The hood of a bench machine is held down in its four corners by screws that are worked from above, after a lid is taken off. They must stay in the hood when it is lifted away.

Heights are from the top of the base, on the screw's axis:
- M6 thread through the 15 mm aluminium base
- washer on the hood's tab, over an 8.5 mm hole, its upper face at 3.6 mm
- foam sleeve with a 9 mm bore, from 20 to 325 mm
- underside of the lid at 364 mm
- room for a driver up to 13 mm in diameter above the foam

The hood can come down 0.75 mm off centre. Carrying the machine pulls each screw with 123 N. A vibrator in the machine runs at 55 Hz. 1,200 a year.

A short screw would sit at the bottom of a deep hole, where it is hard to find and easily lost. I make the screw itself long: a rod of 8 mm hexagon bar, 335 mm from its seat on the washer to its top. It ends 25 mm under the lid and almost 14 mm above the foam, so a nut driver fits straight on. The bar needs turning only at its ends, and 303 stainless cuts well.

The M6 end is 16 mm long, stops short of the base's underside, and has a relief groove so that the hexagon seats flat. Its point narrows to 2 mm. An M6 thread is 5 mm wide inside, so the point finds it from 1.5 mm aside, more than the hood's 0.75 mm. The top is chamfered to lead the driver on.

A free rod of this length would sway at about 50 Hz, close to the vibrator. The hexagon is 9.2 mm over its corners, so the 9 mm foam bore grips it and damps it. When the hood is lifted, the hexagon rests on the washer, which can't pass the tab's 8.5 mm hole, so the screw stays in the hood.

The part in FreeCAD (millimetres):

```python
"""Hood screw. A hexagon rod in the hood's corner. It is undone from above once the lid is off, and stays in the hood. z = 0 is its seat on the washer, 3.6 above the base."""

import math
import FreeCAD as App
import Part
from FreeCAD import Vector

HOOD_THREAD = 6
HOOD_STUD = 16
HOOD_POINT = 2
HOOD_SCREW_FLATS, HOOD_SCREW_L, HOOD_SCREW_END = 8, 335, 7.5  # the screw ends 25 under the lid
RELIEF = {4: (3, 1.5), 6: (4.6, 2), 10: (8.5, 2)}  # diameter and length of the groove behind a thread


def sin(degrees):
    return math.sin(math.radians(degrees))


def cos(degrees):
    return math.cos(math.radians(degrees))


def span(ends):
    return ends[1] - ends[0]


def hexagon(flats, z):
    corners = [Vector(flats / 2 / cos(30) * cos(60 * k), flats / 2 / cos(30) * sin(60 * k), z[0]) for k in range(6)]
    return Part.Face(Part.makePolygon(corners + corners[:1])).extrude(Vector(0, 0, span(z)))


def hood_stud():
    """The pointed thread of a hood screw."""
    (neck, relief), r = RELIEF[HOOD_THREAD], HOOD_THREAD / 2
    point = Part.makeCone(r - HOOD_POINT, r, HOOD_POINT, Vector(0, 0, -HOOD_STUD))
    thread = Part.makeCylinder(r, HOOD_STUD - HOOD_POINT - relief, Vector(0, 0, HOOD_POINT - HOOD_STUD))
    groove = Part.makeCylinder(neck / 2, relief, Vector(0, 0, -relief))
    return point.multiFuse([thread, groove])


screw = hexagon(HOOD_SCREW_FLATS, (0, HOOD_SCREW_L)).fuse(hood_stud()).removeSplitter()

# leads the nut driver on
r = HOOD_SCREW_END / 2
base = Vector(0, 0, HOOD_SCREW_L - 2)
lead = Part.makeCylinder(r + 2, 2, base).cut(Part.makeCone(r + 2, r, 2, base))
screw = screw.cut(lead)

result = screw
Part.show(result)
```
